- This piece anchors a vacuum gripper to the robot's adapter plate; two are used per gripper, 1,000 a year.
- It slides in a T-slot 240 mm long. Measured down from the slot's top face: an opening 10.5 mm wide through lips 2 mm thick, then a chamber 17 wide and 8.5 high, then a trough 13 wide and 2.5 deep.
- Two M8 screws come down through the opening, 33 mm apart, and reach 10 to 12 mm below the top face. They are tightened to 18 N m at most.
- It must slide at least 150 mm along the slot before clamping.
- Working pull: up to 500 N upward at a screw, with the robot's shaking.
- The lips are aluminium with a yield of about 170 MPa, and their inner edges are rounded by 0.5 mm.
- The adapter plate lies flat on the lips, which are clamped between it and this piece.

The clamping force matters far more than the 500 N. At 18 N m an M8 screw pulls about 18/(0.2 x 0.008) = 11 kN, so two press 22.5 kN onto the lips.

A bar 16 mm wide bears on about 2.25 mm of each lip. Over 65 mm of length that averages 22,500/(2 x 2.25 x 65) = 77 MPa. But the bar bends, and the pressure peaks at each screw. Reckoned as a steel beam on springy lips, it peaks as if each screw's pull lay on only about 16 mm of length: 11,250/(2 x 2.25 x 16) = 156 MPa. That is just under the lips' yield, so the 18 N m must not be exceeded. The bar's length leaves 175 mm of travel.

I make it 8 mm thick, which gives one diameter of thread and 0.5 mm of play in the chamber. The 16 mm width can't turn in a 17 mm slot, so the screws tighten without a spanner on the bar. Bright S235 flat comes in this section: saw it, drill and tap two holes 33 mm apart, and nickel plate it against rust.

The model, in CadQuery:

```python
"""Nut bar. Takes two of the four M8 screws by which the robot's adapter clamps the lips of the slots; they may reach 8 to 12.5 into the slot.

z = 0 is the bar's underside, and z runs up toward the slot's opening. Once clamped, the underside lies 10 below the slot's top face.
"""

import cadquery as cq

M8 = (8, 1.25, 6.8)
THREAD_LEAD = 0.2
BAR_L = 65
BAR_PITCH = 33
BAR_W, BAR_T = 16, 8  # one diameter of thread

bar = (
    cq.Workplane("XY")
    .box(BAR_L, BAR_W, BAR_T, centered=(True, True, False))
    .faces(">Z")
    .workplane()
    .pushPoints([(-BAR_PITCH / 2, 0), (BAR_PITCH / 2, 0)])
    .cskHole(M8[0], M8[0] + 2 * THREAD_LEAD, 90)
)

result = bar
```
